- Job: fill the gap between a vehicle's sheet-steel shell and its frame at one screw, so that tightening doesn't pull the wall in.
- Datum: the screw's axis, level, M5, with a 9.5 mm button head outside the shell.
- The gap is 1 mm by design; welding makes it anything from 0.5 to 1.5 mm.
- The shell has a 6.5 mm hole and ends 10 mm below the axis.
- The frame behind is flat from 13 mm below the axis to 9 mm above it, and 25 mm wide at the narrowest place.
- It goes in from below, after the shell is seated and before the screw, and must come out again in service.
- It must not hang below the frame.
- Indoors; rust must not run onto the painted shell.
- 1,200 a year.

Because the gap varies, one outline is cut in three thicknesses: 1 mm as standard, and 0.5 and 1.5 mm to suit. Galvanised DX51D sheet needs no coating after the laser, and a coating would change the thickness anyway.

The shim is 16 mm wide, so it backs the whole 9.5 mm screw head and stays within the 25 mm frame. It reaches from 13 mm below the axis to 8 mm above, all of it on flat metal. Its lower end is flush with the frame but 3 mm below the shell's edge. The frame lies against its back, so pliers can only take it there across its 16 mm width to draw it down. The two lower corners are therefore square, only deburred: 3 mm radii would take up all of the side edges that show.

I keep a closed 6.5 mm hole, the same as the shell's, instead of an open slot: once the screw is in, the shim can't drop out. Only the two upper corners are rounded, by 3 mm, which helps it up into the gap.

CAD program (build123d, mm):

```python
"""Shell shim. Pushed up behind the seated shell at each screw; it is also cut 0.5 and 1.5 thick, to suit the gap. Origin: on the screw's axis, in the shim's outer face; y is up, z points outward along the screw."""

from build123d import *

SHELL_SCREW_Z = 38
SHELL_HOLE = 6.5
BASE_Z = 25
BASE_PLAY = 1
SHIM_W = 16
SHIM_H = 21

with BuildPart() as shim:
    with BuildSketch():
        with Locations((0, BASE_Z - SHELL_SCREW_Z)):
            Rectangle(SHIM_W, SHIM_H, align=(Align.CENTER, Align.MIN))
        fillet(vertices().group_by(Axis.Y)[-1], 3)  # the lower corners stay square, for pliers to grip
        Circle(SHELL_HOLE / 2, mode=Mode.SUBTRACT)
    extrude(amount=-BASE_PLAY)

result = shim.part
```
